This fixed wall separates the two air sides of a vane actuator's chamber, 32 mm across and 12 long round a 10 mm turning hub, and takes about 86 N from either side at 6.5 bar. Measured from the hub's axis (y up), it is held by two 2 mm pins that run lengthwise through the chamber at (±4.25, 10.3), and a rubber frame seal, 2.2 wide and 2.1 high in section, goes round it at 12 % squeeze. Air enters from above through 2.5 mm holes at x ±6.75, which must stay open; the vane stays in the lower half, and the yearly need is 1,000.

The air's force acts at a radius of about 10.5 mm, almost level with the pins, so they are loaded in shear and hardly twisted. That lets a plain 6061 block do the job. It is milled standing up from flat bar, turned over, faced to length and anodised.

The pins settle the width. They stand 3 mm, or 1.5 diameters, from both the seal groove and the flanks, which makes the block 14.5 wide there. Above them it narrows to 10, so its back ends 0.5 short of each air hole's inner edge and the air can get past the flank. At the hub it narrows to 5.5.

It is 11.8 long and clears end walls and bore by 0.1 and the turning hub by 0.25; the seal bridges these gaps. The groove is 2.5 wide all round, with its floor 1.85 from each wall. The pin holes are 2.02, so the block slides on by hand.

The part in build123d (millimetres):

```python
"""Divider."""

from math import radians, sqrt, tan
from build123d import *

DRILL_POINT = 140
PIN_SLIP_D = 2.02
DIVIDER_PINS = [(-4.25, 10.3), (4.25, 10.3)]
BORE_D, HUB_D, CHAMBER_L = 32, 10, 12
VANE_GAP = 0.25
DIVIDER_W, DIVIDER_FOOT_W, DIVIDER_BACK_W, DIVIDER_KNEE, DIVIDER_SHOULDER, DIVIDER_GAP = 14.5, 5.5, 10, 8.5, 11.5, 0.1
DIVIDER_L = CHAMBER_L - 2 * DIVIDER_GAP
GLAND_W, GLAND_DEPTH = 2.5, 1.85  # from the groove's floor to the wall that the seal runs on
FROM_FACE = (Align.CENTER, Align.CENTER, Align.MAX)


def rear_face(z):
    """A face at z that looks to the rear."""
    return Plane.XY.offset(z)


def front_face(z):
    """A face at z that looks to the front; x is mirrored on it."""
    return Plane((0, 0, z), x_dir=(-1, 0, 0), z_dir=(0, 0, -1))


def bore(face, spots, *steps, lead_in=0, point=False):
    """Sinks a stepped hole into a face at each spot. Steps are (diameter, depth), the widest first; the last may end in a drill's point."""
    with Locations(face), Locations(*spots):
        for diameter, depth in steps:
            Cylinder(diameter / 2, depth, align=FROM_FACE, mode=Mode.SUBTRACT)
        if lead_in:
            Cone(steps[0][0] / 2, steps[0][0] / 2 + lead_in, lead_in, align=FROM_FACE, mode=Mode.SUBTRACT)
        if point:
            with Locations((0, 0, -depth)):
                Cone(0, diameter / 2, diameter / 2 / tan(radians(DRILL_POINT / 2)), align=FROM_FACE, mode=Mode.SUBTRACT)


def divider_outline():
    with BuildSketch() as outline:
        foot = sqrt((HUB_D / 2 + VANE_GAP) ** 2 - (DIVIDER_FOOT_W / 2) ** 2)
        back = sqrt((BORE_D / 2 - DIVIDER_GAP) ** 2 - (DIVIDER_BACK_W / 2) ** 2)
        flank = [(DIVIDER_FOOT_W / 2, foot), (DIVIDER_W / 2, DIVIDER_KNEE), (DIVIDER_W / 2, DIVIDER_SHOULDER),
                 (DIVIDER_BACK_W / 2, back), (DIVIDER_BACK_W / 2, BORE_D)]
        Polygon(*flank, *[(-x, y) for x, y in reversed(flank)], align=None)
        Circle(BORE_D / 2 - DIVIDER_GAP, mode=Mode.INTERSECT)
        Circle(HUB_D / 2 + VANE_GAP, mode=Mode.SUBTRACT)
    return outline.sketch


with BuildPart() as divider:
    extrude(divider_outline(), DIVIDER_L, dir=(0, 0, 1))
    # seal groove all round
    with BuildSketch():
        with Locations((0, HUB_D / 2 + GLAND_DEPTH - GLAND_W), (0, BORE_D / 2 - GLAND_DEPTH + GLAND_W)):
            SlotOverall(2 * GLAND_W, GLAND_W, rotation=90)
    extrude(amount=DIVIDER_L, mode=Mode.SUBTRACT)
    for end in (front_face(0), rear_face(DIVIDER_L)):
        with BuildSketch(end):
            Rectangle(GLAND_W, BORE_D)
        extrude(amount=DIVIDER_GAP - GLAND_DEPTH, mode=Mode.SUBTRACT)
    bore(rear_face(DIVIDER_L), DIVIDER_PINS, (PIN_SLIP_D, DIVIDER_L))

result = divider.part
```
